Technicians tighten a vacuum pipe clamp with their fingers, without tools. This is the part that they turn.

- It runs on an M5 × 0.8 bolt and bears on a washer 12 mm outside, 5.3 mm bore. The washer's face is the datum.
- The bolt's end can stand up to 21 mm above the datum, and must not foul the fingers' grip or the part.
- Hard fingers reach 1 N·m, which pulls the bolt with about 1,000 N.
- It stays outside the heating jacket when the line is baked.
- Cost matters more than looks. The budget allows one shaping tool for it.

3,000 a year.

Zinc die casting gives wings and boss in one shot, and the thread is then tapped straight into the metal with no insert. Over 7.5 mm of thread the load is 1,000 / (π × 4.5 × 7.5 / 2) = 19 MPa. Zinc creeps when hot, so the part depends on staying outside the jacket, and the joint should be checked after a bake.

The boss tapers from 10.5 mm at the washer to 8 mm. Two wings rise from it to 20 mm and span 23.7 mm over their rounded corners. Finger pads press near the middle of each wing, about 16 mm apart, so 1 N·m needs 1,000 / 16 = 63 N on each. They stand apart, 9 mm at the top, which lets the bolt's end come up between them.

The die opens across the wings' flat faces. Each wing is 3.8 mm thick with a draft of 3°. A 1 mm dish in both faces leaves a 1.8 mm web inside a thicker rim, which saves zinc and gives the fingers an edge.

CAD program (CadQuery, mm):

```python
"""Wing nut."""

import cadquery as cq

EDGE = 0.3  # the wings' inner outline starts this far outside the bolt hole and below the boss's top
DRAFT = 1
CLAMP_R = 0.6
SWING_D = 5
BOSS_D, BOSS_TOP_D, BOSS_H = 10.5, 8, 7.5
WING_SPAN, WING_H, WING_GAP, WING_T, WING_R, WING_RIM, WING_DISH = 25, 20, 9, 3.8, 3, 2, 1


def wing_casting():
    foot, tip = (BOSS_D / 2 - WING_DISH, WING_DISH), (WING_SPAN / 2, WING_H)
    outline = (
        cq.Workplane("XY")
        .moveTo(*tip)
        .lineTo(WING_GAP / 2, WING_H)
        .lineTo(SWING_D / 2 + EDGE, BOSS_H - EDGE)
        .lineTo(SWING_D / 2 + EDGE, WING_DISH)
        .lineTo(*foot)
        .radiusArc(tip, -2 * WING_H)
        .close()
    )
    wing = cq.Sketch().face(outline.val()).vertices(">Y").fillet(WING_R)

    brow = WING_H - WING_RIM
    dish = (
        cq.Sketch()
        .polygon([
            (0, WING_RIM),
            (BOSS_TOP_D / 2, WING_RIM),
            (WING_SPAN / 2 - WING_RIM, brow),
            (0, brow),
            (0, WING_RIM),
        ])
        .vertices(">X")
        .fillet(WING_RIM)
    )
    pocket = (
        cq.Workplane("XZ", origin=(0, -WING_T / 2, 0))
        .placeSketch(dish)
        .extrude(-WING_DISH, taper=15 * DRAFT)
    )
    boss = cq.Workplane(obj=cq.Solid.makeCone(BOSS_D / 2, BOSS_TOP_D / 2, BOSS_H))

    return (
        cq.Workplane("XZ")
        .placeSketch(wing)
        .extrude(WING_T / 2, taper=3 * DRAFT)
        .faces("<Y")
        .edges()
        .fillet(CLAMP_R)
        .cut(pocket)
        .mirror("XZ", union=True)
        .mirror("YZ", union=True)
        .union(boss)
    )


result = wing_casting().faces("<Z").workplane(origin=(0, 0, 0)).hole(SWING_D)
```
